This piece forms the rear wall and the bottom of a welded hydraulic oil tank. The tank stands in a robot's chassis and holds about 45 L.

Measured from the slew axis and chassis datum, the tank's outside runs from x = 240 to 615 and from height 90 to 450. Separate side plates lie outside this piece, with inner faces at y = ±173. A 3 mm front plate closes the far end, and a flat lid rests on the top edge. Two feet are welded below, at x = 300 and 555.

A suction pipe 42 mm across enters the rear wall at y = 0, height 205. An M20 drain plug in the second foot, at x = 555, y = 0, must empty the tank. The oil is vented to air. 40 tanks a year.

An unpressurised tank carries little. Oil 0.36 m deep presses with 3.1 kPa at the bottom. On a 3 mm sheet spanning 346 mm that is about 31 MPa, even if the edges are taken as free to turn. Mild steel S235 is enough, and it folds and welds easily.

Rear wall and bottom are one laser-cut sheet with a single fold, inside radius 6 mm. This saves the weld along one of the bottom edges, where a leak would drain the tank. The bottom stops at x = 612 to meet the front plate.

The suction hole is 42.4 mm, a close fit for welding the pipe in. The drain hole is 24 mm, so it clears the M20 thread of the foot beneath it. Both are on the centreline and are cut before folding.

The model, in CadQuery:

```python
"""Tank shell."""

import cadquery as cq

TUB_Z = 50
FLOOR_T = 20
FLOOR_Z = TUB_Z + FLOOR_T
TANK_X, TANK_Y, TANK_Z, TANK_T = (240, 615), 176, (FLOOR_Z + 20, 450), 3
TANK_FEET = [(x, y) for x in (300, 555) for y in (-130, 130)]
DRAIN_AT = (TANK_FEET[2][0], 0)
DRAIN_D = 20
BEND_R = 6  # inside radius

SUCTION_AT = (0, 205)

(x0, x1), (z0, z1) = TANK_X, TANK_Z
inner = TANK_Y - TANK_T

# folded sheet: back wall and floor
shell = (
    cq.Workplane("XZ")
    .polyline([
        (x0, z1),
        (x0, z0),
        (x1 - TANK_T, z0),
        (x1 - TANK_T, z0 + TANK_T),
        (x0 + TANK_T, z0 + TANK_T),
        (x0 + TANK_T, z1),
    ])
    .close()
    .extrude(inner, both=True)
    .edges("<X and <Z")
    .fillet(BEND_R + TANK_T)
    .edges(cq.selectors.NearestToPointSelector((x0 + TANK_T, 0, z0 + TANK_T)))
    .fillet(BEND_R)
)

suction = cq.Workplane("YZ", origin=(x0, *SUCTION_AT)).circle(42.4 / 2).extrude(TANK_T)
drain = cq.Workplane("XY", origin=(*DRAIN_AT, z0)).circle((DRAIN_D + 4) / 2).extrude(TANK_T)

result = shell.cut(suction).cut(drain)
```
